A gripper lifts trays from a flat table by a rail under each end. Each rail hangs from two air cylinders; this piece joins one cylinder to one end of the rail.

- Datum: centre of the cylinder's flat front face, which is 44 wide and 110 high, with two M8 threads 20 mm above and below the centre, 13 deep.
- Rail: 20 mm high, its outer face in the same plane, with one M8 thread 151.5 mm below the datum.
- The table lies 171.5 mm below.
- Free space in front of the face: 100 mm.
- The cylinder pulls with up to 390 N, which may all act at the rail.
- Nothing may catch on neighbouring trays.
- 4,000 a year.

Both mating faces lie in one plane, so a straight bar does the job. I saw it from 50 x 40 mm flat bar in 6061-T6, 223 mm long, and powder coat it. At 4,000 a year that needs no tooling beyond a fixture.

It ends level with the rail's underside, 10 mm above the table. The top two edges are rounded to 14 mm.

Three M8 screws go in from the front: two to the cylinder, one to the rail. Counterbores 30 mm deep put the heads well below the surface, so nothing catches, and leave 20 mm of metal under each head for ordinary short screws.

The 50 mm side lies along the pull. At the lower cylinder screw the bending moment is 390 N x 131.5 mm = 51 N m. Even with the counterbore's width taken off the whole section, that gives under 5 MPa, so the finger stays stiff.

CAD program (CadQuery, mm):

```python
"""Finger. x points forward from the cylinder's front face and z up. The origin lies in that face's plane, 126.5 mm above its centre, the datum."""

import cadquery as cq

HUB_H = 114
BAR_T = 25
SLIDE_Z = -HUB_H - BAR_T / 2
FINGER_W = 50
FINGER_T = 40
FINGER_TOP = -65
FINGER_END = -288
FINGER_R = 14
RAIL_H = 20

CLEAR = {3: 3.4, 4: 4.5, 5: 5.5, 6: 6.6, 8: 9, 10: 11, 12: 13.5, 16: 17.5, 20: 22}

FINGER_SCREWS = [(0, z) for z in (SLIDE_Z + 20, SLIDE_Z - 20, FINGER_END + RAIL_H / 2)]

finger = (
    cq.Workplane("XY", origin=(0, 0, FINGER_END))
    .box(FINGER_W, FINGER_T, FINGER_TOP - FINGER_END, centered=(False, True, False))
    .edges("|Y and >Z")
    .fillet(FINGER_R)
    .copyWorkplane(cq.Workplane("YZ", origin=(FINGER_W, 0, 0)))
    .pushPoints(FINGER_SCREWS)
    .cboreHole(CLEAR[8], 14, FINGER_W - 20)
)

result = finger
```
